A robot's battery box needs a lid that pupils open without tools and that stays shut in a fall. The box, 92 × 42.5, holds two cells of 47 g. Datum: the box's middle, on the seam; z points out of the box.

- Cells: tops at z 7.4.
- Guide lips on both long sides: faces 19.2 and 20.2 from the middle, 1.5 high, from x −37 to 45.
- Left end: two toes point outwards, 2.8 wide, y ±12.2, z 3.7 to 5.4, tips at x −45.8.
- Right end: a full-height wall, inner face at x 44. Its window is 12.6 wide, z 4.7 to 7.7; beyond x 44.7 the window's top steps up by 0.6.

The lid drops on 2.5 mm to the left of its closed place and slides right. 5,000 a year, used indoors.

The slide does two jobs: it hooks the left end under the toes and pushes a latch into the right wall. Injection moulded ABS gives a springy latch in one piece with the lid; one slide in the tool forms the toes' windows, 3.4 × 2.0.

Walls and top are 1.5 thick. Along the guide lips the rim is thinned to about 0.95, which leaves 0.1 play and keeps the outside flush with the box.

At the right, a tongue 12 wide and 1.2 thick carries a barb that stands 0.4 above the window's edge and catches behind the step. The lid has no end wall there, so its top bows easily under a thumb. The ceiling lies at z 8.2, 0.8 over the cells: twice what the barb needs to let go. Four shallow lines show where to press. The tongue's corners are cut back to find the window.

CAD program (CadQuery, mm):

```python
"""Battery lid. Here z = 0 is the box's back; the seam, the brief's datum, lies at z = 12.8."""

import cadquery as cq

BOX_L = 92
BOX_W = 42.5
BOX_H = 22.5
BOX_WALL = 1.5
BOX_SEAM = 12.8
BOX_END = 2
BOX_EDGE_R = 1.2
BOX_LIP, BOX_LIP_H, BOX_LIP_PLAY = (19.2, 20.2), 1.5, 0.1         # the lid slides on a lip along each side: its faces from the middle
LATCH_W = 12
LATCH_Z = (17.5, 20.5)
LATCH_LEAD = 1
TOE_Y = 12.2
TOE_W = 3
TOE_Z = (16.5, 18.2)
CELL_L = 68.5
SPRING_L = 7
PIP_H = 0.4
CONTACT_FACES = (-35.9, -35.9 + SPRING_L + CELL_L + PIP_H)
RIB_T = 1.8
CONTACT_T = 0.3


def rounded(length, width, r):
    return cq.Sketch().rect(length, width).vertices().fillet(r)


def both(half):
    return -half, half


def box_ribs():
    """Middles of the ribs that carry the contacts, left and right."""
    return [face + side * (CONTACT_T + RIB_T / 2) for side, face in zip((-1, 1), CONTACT_FACES)]


def toe_windows():
    return (
        cq.Workplane("YZ", origin=(-BOX_L / 2, 0, 0))
        .pushPoints([(y, sum(TOE_Z) / 2) for y in both(TOE_Y)])
        .rect(TOE_W + 0.4, TOE_Z[1] - TOE_Z[0] + 0.3)
    )


def lid_end():
    """What the box's right end takes of the lid's length."""
    end = BOX_L / 2
    return [(end - BOX_END - 0.1, BOX_SEAM), (end + 1, BOX_SEAM), (end + 1, BOX_H), (end - BOX_END - 0.2, BOX_H)]


end, ceiling = BOX_L / 2, BOX_H - BOX_WALL

part = (
    cq.Workplane("XY", origin=(0, 0, BOX_SEAM))
    .placeSketch(rounded(BOX_L, BOX_W, 2))
    .extrude(BOX_H - BOX_SEAM, taper=0.6)
    .faces(">Z")
    .edges()
    .fillet(BOX_EDGE_R)
)
part = part.cut(
    cq.Workplane("XY", origin=(2 + BOX_WALL, 0, BOX_SEAM))
    .placeSketch(rounded(BOX_L + 4, BOX_W - 2 * BOX_WALL, 0.6))
    .extrude(ceiling - BOX_SEAM, taper=0.6)
)
part = part.cut(
    cq.Workplane("XY", origin=(end + box_ribs()[0] - 0.5, 0, BOX_SEAM))
    .rect(BOX_L, 2 * (BOX_LIP[1] + BOX_LIP_PLAY))
    .extrude(BOX_LIP_H + BOX_LIP_PLAY, taper=1.5)
)
part = part.cut(cq.Workplane("XZ").polyline(lid_end()).close().extrude(BOX_W, both=True))

# The tongue's barb lets go when a thumb presses the grip lines; its corners lead it into the window
top, tip, half = LATCH_Z[1] - 0.1, end - 0.1, LATCH_W / 2
part = part.union(
    cq.Workplane("XZ")
    .polyline([(end - 4.6, ceiling), (end - 3.8, top - 1.2), (tip, top - 1.2), (tip, top - 0.1), (end - 0.8, top + 0.5), (end - 0.95, top + 0.5), (end - 0.95, top),
               (end - BOX_END - 0.18, top), (end - BOX_END - 0.19, ceiling)])
    .close()
    .extrude(half, both=True)
)
for side in (-1, 1):
    part = part.cut(
        cq.Workplane("XY", origin=(0, 0, top))
        .polyline([(tip - LATCH_LEAD, side * half), (tip, side * (half - LATCH_LEAD)), (tip, side * half)])
        .close()
        .extrude(2, both=True)
    )
for k in range(4):
    part = part.cut(
        cq.Workplane("XY", origin=(32.5 + 1.4 * k, 0, BOX_H))
        .rect(0.6, 3 + 1.4 * k)
        .extrude(-0.25)
    )
part = part.cut(toe_windows().extrude(BOX_WALL + 0.5))

result = part
```
